This part is the upright of a wheeled lift arm. It stands on a foot plate (datum, height 0) and carries a flange whose underside is at 1,816 mm. The arm bends it with 1,700 N m from any side, and its top may lean no more than 0.3°.

M12 bolt heads hang under the flange on a 160 mm circle, so keep the outside, with its weld, within 135 mm. A 10 mm air hose enters at the back at 50 mm through an M16 × 1.5 gland, turns up the middle at a 36 mm bend radius, and plugs into a fitting whose mouth is at 1,803 mm. A fitter must be able to reach that mouth from the back.

A filter and an alarm hang on the back by M5 screws at 242, 256, 342 and 516 mm. Floors are washed down. 60 a year.

Lean decides the section. A 114 mm tube with an 8 mm wall has a second moment of area of 3.76 million mm⁴, so the top leans 1.7 kN m × 1,816 mm / EI = 0.22°. A 5 mm wall would lean 0.33° and fail. Bending stress is only 26 MPa.

The outside leaves about 12 mm of radius to the bolt heads for the weld. The 98 mm bore takes the hose's 36 mm bend with room to spare.

It is S355 tube, sawn to 1,816 mm, welded at both ends, and then drilled and tapped at the back only. The 8 mm wall gives the gland five turns of thread and each M5 screw ten, so no bosses are needed. A 30 mm hole centred at 1,786 mm ends just under the fitting's mouth, where the hose can be guided in and released. Paint protects the outside from washing. It doesn't reach the bore, which would hold water at the foot, so a rubber plug shuts the 30 mm hole whenever nobody is working at the fitting.

The part in OpenSCAD (millimetres):

```openscad
// Column tube.

$fn = 96;

plate_16 = 15.88;
base_top = 170;
column_d = 114;
column_wall = 8;
flange_top = 2034;
column_foot = base_top + plate_16;
column_head = flange_top - 2 * plate_16;
// at the back: the gland, and the way to the hose's fitting
inlet_height = 50;
hand_hole_d = 30;
hand_hole_z = 1972;
filter_z = 400;
filter_screw_z = [28, 42];
alarm_z = 540;
alarm_screw_z = [-12, 162];
column_screw_z = concat(
    [for (z = filter_screw_z) filter_z + z],
    [for (z = alarm_screw_z) alarm_z + z]
);
eps = 0.1;

// A hole through the back wall (+y) only, z above the tube's foot
module back_hole(d, z) {
    translate([0, 0, z])
        rotate([-90, 0, 0])
            cylinder(d = d, h = column_d);
}

difference() {
    cylinder(d = column_d, h = column_head - column_foot);
    translate([0, 0, -eps])
        cylinder(r = column_d / 2 - column_wall, h = column_head - column_foot + 2 * eps);
    back_hole(16, inlet_height);  // M16 x 1.5 for the gland
    back_hole(hand_hole_d, hand_hole_z - column_foot);
    for (z = column_screw_z)
        back_hole(5, z - column_foot);
}
```
